- Carries one side of a track unit's frame on its pivot bearing. One per side, 400 a year.
- Datum: the pivot axis, and distances outward from the belt's middle plane.
- Frame boss: flat face at 194 mm. Eight M20 threads at (±54, -276), (±117, -235), (±117, -158) and (±70, -146). Two 25 mm dowels at (±142, -196).
- Bearing: inner ring of 90 mm bore, from 321 to 381 mm. On one side of the unit a 3 mm thrust washer sits behind it and a plate with three M12 on 60 mm holds it.
- Drive wheel: 960 mm across, axis 438 mm above the pivot, turning out to 260 mm.
- Bearing housing: begins at 318 mm, with a bore of 116 mm there.
- Load: 150 kN vertical, 40 kN fore or aft, 30 kN side thrust. The frame rocks ±10 degrees.
- Mud and stones.

The wheel's rim comes lower than the pivot, so the bracket has to step outward: a foot on the frame at 194, and a head that fits between the rim at 260 and the bearing housing at 318. I place the head from 266 to 312 mm.

The crank costs bending. In the 44 mm foot, above its top bolts, 150 kN x 135 mm plus 30 kN x 119 mm make 23.8 kN m, or about 225 MPa. The crank is thinner, 40 mm at the knee: there 150 kN x 121 mm plus 30 kN x 101 mm make 21.2 kN m, or about 260 MPa. Shock can double that to 520 MPa, so I cast it in 42CrMo4, quenched and tempered to 28 HRC, which yields at about 650 MPa.

The stub is one piece with the head, since a pressed-in pin would need a deeper eye than 46 mm. Its root sees 155 kN x 33 mm, about 72 MPa. It is ground to 89.98 mm and induction hardened, and ends 1 mm inside the ring so that the end plate clamps the ring.

Sand casting gives the crank and the foot's window. Foot and stub are machined. The shape is symmetrical, so one pattern serves both sides.

CAD program (build123d, mm):

```python
"""Trunnion bracket.

y is the height above the ground, with the pivot axis at y = 847; z is the distance outward from the belt's middle plane.
"""

import math
from build123d import *

PITCH = {8: 1.25, 10: 1.5, 12: 1.75, 16: 2, 20: 2.5}
CLEARANCE = {8: 9, 10: 11, 12: 13.5, 16: 17.5, 20: 22}
PIVOT_Z = 847
BEARING_GE90 = (90, 130, 60, 50, 115)
FRAME_W = 120
BOSS_WINDOW = [(0, 580, 60), (90, 620, 25), (90, 678, 18), (-90, 678, 18), (-90, 620, 25)]
BOSS_BOLTS = [(s * x, z) for s in (-1, 1) for x, z in ((54, 571), (117, 612), (117, 689), (70, 701))]
BOSS_DOWELS = [(-142, 651), (142, 651)]
DOWEL_D = 25
BOSS = 74
BOSS_W = FRAME_W + BOSS
PIVOT_W = 351
STUB_PLAY = 0.02
STUB_COLLAR_D = 110
STUB_FILLET = 1.524
THRUST = 3
FOOT_W, EYE_W, SPOT_D, SPOT_DEPTH = 238, (266, 312), 46, 2
TRUNNION = [(0, 514, 120), (166, 589, 60), (166, 722, 50), (80, 931, 80), (-80, 931, 80), (-166, 722, 50), (-166, 589, 60)]
KNEE_FRONT, KNEE_BACK = (728, 757), (748, 790)
PIVOT_PLATE_PCD = 60
PIVOT_END_THREAD = (12, 26)


def outline(corners):
    """A face through corners, each sharp, rounded or chamfered."""
    points, cuts = [Vector(*c[:2]) for c in corners], []
    for k, (corner, here) in enumerate(zip(corners, points)):
        back, on = (points[k - 1] - here).normalized(), (points[(k + 1) % len(points)] - here).normalized()
        size, half = corner[2] if len(corner) > 2 else 0, math.radians(back.get_angle(on)) / 2
        reach = size / math.tan(half) if size > 0 else -size
        crown = here + (back + on).normalized() * (size / math.sin(half) - size) if size > 0 else None
        cuts.append((here + back * reach, crown, here + on * reach))
    with BuildSketch() as sketch:
        with BuildLine():
            for (start, crown, end), following in zip(cuts, cuts[1:] + cuts[:1]):
                if crown is not None:
                    ThreePointArc(start, crown, end)
                elif start != end:
                    Line(start, end)
                if (following[0] - end).length > 1e-6:
                    Line(end, following[0])
        make_face()
    face = sketch.face()
    return face if face.normal_at().Z > 0 else -face


def section(corners):
    """The half section (radius, z) of a round piece."""
    return Plane.XZ * outline(corners)


def circle_of(count, diameter, start=90):
    """Places on a bolt circle."""
    return [(diameter / 2 * math.cos(a), diameter / 2 * math.sin(a)) for a in (math.radians(start + 360 * k / count) for k in range(count))]


def drilled(d, depth, thread=0, thread_depth=0):
    """A blind hole down from z = 0, with its drill point and its thread."""
    mouth = [(thread / 2, 0), (thread / 2, -thread_depth), (d / 2, -thread_depth)] if thread else [(d / 2, 0)]
    with BuildPart() as hole:
        revolve(section([(0, 0), *mouth, (d / 2, -depth), (0, -depth - 0.3 * d)]), Axis.Z)
    return hole.part


def tapped(d, depth):
    return drilled(round(d - PITCH[d] + 0.01, 1), depth + 3 * PITCH[d], d, depth)


INNER_RING_W, OUTER_RING_W = ((PIVOT_W - width / 2, PIVOT_W + width / 2) for width in BEARING_GE90[2:4])
STUB_D = BEARING_GE90[0] - STUB_PLAY
STUB_W = (INNER_RING_W[0] - THRUST, INNER_RING_W[1] - 1)
PIVOT_PLATE_HOLES = circle_of(3, PIVOT_PLATE_PCD)
TRUNNION_FRONT = [(480, FOOT_W), (KNEE_FRONT[0], FOOT_W, 4), (KNEE_FRONT[1], EYE_W[1]), (KNEE_FRONT[1] + 4, EYE_W[1] + 10), (480, EYE_W[1] + 10)]
TRUNNION_BACK = [(KNEE_BACK[0] - 6, BOSS_W - 10), (KNEE_BACK[1], EYE_W[0], 8), (960, EYE_W[0]), (960, BOSS_W - 10)]


def trunnion_prism():
    with BuildPart() as prism:
        extrude(Plane.XY.offset(BOSS_W) * outline(TRUNNION), EYE_W[1] - BOSS_W, taper=1.5)
    return prism.part


def trunnion_cut(corners):
    with BuildPart() as cut:
        extrude(Plane.YZ * outline(corners), 200, both=True)
    return cut.part


def trunnion_blank():
    """The cranked casting: a foot on the frame, and a head that stands clear of the drive wheel."""
    with BuildPart() as blank:
        add(trunnion_prism())
        add([trunnion_cut(TRUNNION_FRONT), trunnion_cut(TRUNNION_BACK)], mode=Mode.SUBTRACT)
        extrude(Plane.XY.offset(BOSS_W) * outline(BOSS_WINDOW), FOOT_W - BOSS_W + 1, taper=-2, mode=Mode.SUBTRACT)
        r, (back, face) = STUB_COLLAR_D / 2, EYE_W
        collar = [(0, back), (r + 6, back), (r + 6, face), (r, face, 4), (r - 0.3, STUB_W[0]), (0, STUB_W[0])]
        revolve(Pos(0, PIVOT_Z) * section(collar), Axis((0, PIVOT_Z, 0), (0, 0, 1)))
    return blank.part


def trunnion_stub():
    r, (root, tip) = STUB_D / 2, STUB_W
    with BuildPart() as stub:
        revolve(section([(0, EYE_W[1]), (r + 5, EYE_W[1]), (r + 5, root), (r, root, STUB_FILLET), (r, tip, -1.5), (0, tip)]), Axis.Z)
    return stub.part


with BuildPart() as bracket:
    add(trunnion_blank())
    with Locations(*[(x, z, FOOT_W) for x, z in BOSS_BOLTS]):
        CounterBoreHole(CLEARANCE[20] / 2, SPOT_D / 2, SPOT_DEPTH, FOOT_W - BOSS_W)
    with Locations(*BOSS_DOWELS):
        Hole(DOWEL_D / 2)
    with Locations((0, PIVOT_Z)):
        add(trunnion_stub())
        with Locations(*[(x, z, STUB_W[1]) for x, z in PIVOT_PLATE_HOLES]):
            add(tapped(*PIVOT_END_THREAD), mode=Mode.SUBTRACT)

result = bracket.part
```
